- Holds a sheet-steel safety hood over the moving chains on top of a jack.
- Datum: the axis of the jack's head, a steel cylinder lying across the truck, 45 mm in diameter and 80 mm long.
- The hood's flat top has its underside 42.5 mm above the datum. It is 1.5 mm thick.
- Two M6 screws, 10 mm long under the head, come down through the hood, 25 mm to each side of the jack's centre.
- The hood weighs under 1 kg and carries no load, but it gets knocked and must come off for work on the chains.
- Chain wheels start just beyond the head's ends.
- Yearly number: 1,500.

From the top of the head, 22.5 mm above its axis, to the hood is exactly 20 mm. A piece of 20 mm square steel bar fills that height as it comes, with only sawing and two tapped holes. It is S355, welded along the top of the head.

At 70 mm long it stays 5 mm inside each end of the head, away from the chain wheels, and leaves 7 mm of metal between each thread and the bar's end. The same 7 mm stands on either side of the thread.

Through the 1.5 mm hood, a 10 mm screw reaches 8.5 mm into the bar. The threads are 12 mm deep in holes drilled to 15 mm, so the screw clamps before it runs out of thread. The holes stay blind, with about 3.5 mm below the drill point, and do not open onto the weld.

CAD program (CadQuery, mm):

```python
"""Hood bar.

The origin is the middle of its top face, 42.5 mm above the axis of the jack's head; y runs along the bar, z up.
"""

from math import radians, tan
import cadquery as cq

SIDES = (-1, 1)
DRILL_CONE = tan(radians(31))
HOOD_BAR, HOOD_BAR_L, HOOD_SCREW, HOOD_TAP = 20, 70, 25, (15, 12)


def drilled(d, depth):
    """The room of a drilled hole from z = 0 down, with its point."""
    return (
        cq.Workplane("XZ")
        .polyline([(0, 0), (d / 2, 0), (d / 2, -depth), (0, -depth - d / 2 * DRILL_CONE)])
        .close()
        .revolve(360, (0, 0, 0), (0, 1, 0))
    )


result = cq.Workplane("XY").box(HOOD_BAR, HOOD_BAR_L, HOOD_BAR).translate((0, 0, -HOOD_BAR / 2))
for side in SIDES:
    result = result.cut(drilled(5, HOOD_TAP[0]).translate((0, side * HOOD_SCREW, 0)))

result = (
    result.faces(">Z")
    .workplane(origin=(0, 0, 0))
    .pushPoints([(0, side * HOOD_SCREW) for side in SIDES])
    .hole(6, HOOD_TAP[1])  # M6
)
```
